Removable cover for the electrical bay of a laboratory oven.

- It closes an upright opening in the left side of the case, 440 mm wide and 460 mm high.
- Four 3.3 mm pilot holes for 4.2 mm tapping screws lie 230 mm to either side of the opening's middle, and 220 mm above and below it.
- The flat case side reaches 82.5 mm beyond the opening at front and rear, and 98.5 mm above and below.
- Three relays inside give off about 3 x 3.8 A x 1.2 V = 14 W, which must leave without a fan.
- The bay holds 120 V parts. Fingers must not reach in, and drips running down the case must stay out.
- An earth lead ends on an M5 stud on the inner face, 177.5 mm rearward of the middle and 98.5 mm below it.
- It bears no load but its own weight.
- The shop makes 1,000 a year and has no large forming dies.

Air has to pass, but fingers and drips must not, so the cover has louvres instead of plain slots. Each is 60 mm long and stands 5 mm proud. Its mouth faces down and is 3.5 mm high, too low for a finger, and water runs off over it.

There are sixteen, in two bands 320 mm apart. Cool air enters through the lower band and warm air leaves through the upper. Together they open about 16 x 187 = 3,000 mm². The earth stud's place between the bands stays flat.

The sheet is 1.5 mm DC01 steel, punched on a turret. One small louvre tool makes all sixteen, so no large die is needed.

At 478 x 498 mm the cover laps the opening by 19 mm all round. The screw holes are 5 mm for 4.2 mm screws, which gives 0.4 mm of play each way to meet the pilot holes. The cover is powder-coated after its stud is welded on, with the stud's thread and foot masked, so that the earth lead meets bare metal.

The part in CadQuery (millimetres):

```python
"""Side cover, lying flat. The origin is the opening's middle, Z = 0 the inner face; +Y is up on the oven and +X is toward its front."""

import cadquery as cq

SKIN = 1.5
HATCH = (440, 460)
COVER_LAP = 19
LOUVRE, LOUVRE_PITCH, LOUVRE_Z = (60, 10, 5), (95, 30), 160
COVER_HOLE = 5
SIDE_SCREWS = [(u * (HATCH[0] / 2 + 10), v * (HATCH[1] / 2 - 10)) for u in (-1, 1) for v in (-1, 1)]


def louvres():
    """Middles of a cover's louvres: two rows of four, above and below."""
    return [((i - 1.5) * LOUVRE_PITCH[0], s * LOUVRE_Z + (j - 0.5) * LOUVRE_PITCH[1]) for s in (-1, 1) for j in range(2) for i in range(4)]


l, w, h = LOUVRE
hood = (
    cq.Workplane("YZ")
    .polyline([(-w / 2, 0), (w / 2, 0), (-w / 2, h)])
    .close()
    .extrude(l / 2, both=True)
    .intersect(
        cq.Workplane("XZ")
        .polyline([(-l / 2, 0), (l / 2, 0), (l / 2 - h, h), (-l / 2 + h, h)])
        .close()
        .extrude(w, both=True)
    )
)
hoods = cq.Workplane("XY").pushPoints(louvres()).eachpoint(lambda loc: hood.val().moved(loc))

result = (
    cq.Workplane("XY")
    .rect(HATCH[0] + 2 * COVER_LAP, HATCH[1] + 2 * COVER_LAP)
    .pushPoints(SIDE_SCREWS)
    .circle(COVER_HOLE / 2)
    .extrude(SKIN)
    .union(hoods.translate((0, 0, SKIN)))
    .cut(hoods)
)
```
